- Guides a flat lead out of a small servo case, keeps dust out, and saves the lead from kinking at the wall.
- Datum: the lead's middle, at the end wall's inner face.
- Lead: three round cores of 1.4 mm, side by side, 4.2 wide in all. It comes with its plug crimped on, so its bare end is threaded through, before that is soldered to the servo's board.
- Opening in the wall: 5.2 wide × 2.5 high, closed from above and below by two case halves. The wall is 1.3 thick.
- Behind the wall: 0.83 mm of depth up to a rib, with room for 2.3 above the lead's middle and 3.5 to one side. Below and to the other side there is none beyond the opening.
- Outside: 6 mm free.
- Tugs on the lead, track dust, oil and grease, 0 to 60 °C. 20,000 a year.

The two case halves close on the grommet, so it can seal by being squeezed. The body is 5.2 × 2.8 mm in an opening 2.5 high, which presses it by 0.3. NBR takes that, and stands oil and grease.

A flange 0.8 mm thick fills the gap behind the wall and stops the grommet from being pulled out. It stands out by 0.8 mm only upward and to one side, where there is room.

The way for the lead is one flat slot of 4.2 × 1.4 mm, the size of the three cores together. It leaves 0.7 mm of rubber above and below and 0.5 at the sides. The body runs on 4.5 mm outside the wall, so the lead bends in rubber and not over a hard edge.

It is moulded with its parting at the lead's height, and a slide forms the slot. A low ridge runs along each side outside the case.

The model, in CadQuery:

```python
"""Grommet. Along x from the flange's inner face, about the lead's middle."""

import cadquery as cq

LENGTH = 40.5
EDGE_R = 0.25
BODY_WALL = 1.3
END_PLAY = 0.05
CORE_D = 1.4
GROMMET_WIDTH, GROMMET_HEIGHT, GROMMET_END, GROMMET_R = 5.2, 2.8, 24.8, 0.5
GROMMET_SEAM = 0.2
GROMMET_FLANGE = 0.8
INNER_END = LENGTH / 2 - BODY_WALL
GROMMET_X = INNER_END - GROMMET_FLANGE - END_PLAY

grommet = (
    cq.Workplane("YZ")
    .rect(GROMMET_WIDTH, GROMMET_HEIGHT)
    .extrude(GROMMET_END - GROMMET_X)
    .edges("|X")
    .fillet(GROMMET_R)
    .faces(">X")
    .edges()
    .fillet(EDGE_R)
)

outside = LENGTH / 2 + EDGE_R - GROMMET_X
seam = (
    cq.Workplane("XY")
    .box(
        GROMMET_END - GROMMET_X - EDGE_R - outside,
        GROMMET_WIDTH + GROMMET_SEAM,
        2 * GROMMET_SEAM,
        centered=(False, True, True),
    )
    .translate((outside, 0, 0))
)

# the flange behind the wall
flange = (
    cq.Workplane("YZ")
    .center(-GROMMET_WIDTH / 2, -GROMMET_HEIGHT / 2)
    .rect(GROMMET_WIDTH + GROMMET_FLANGE, GROMMET_HEIGHT + GROMMET_FLANGE, centered=False)
    .extrude(GROMMET_FLANGE)
    .edges("|X")
    .fillet(GROMMET_R)
)

core = (
    cq.Workplane("YZ")
    .slot2D(3 * CORE_D, CORE_D)
    .extrude(GROMMET_END - GROMMET_X)
)

result = grommet.union(seam).union(flange).cut(core)
```
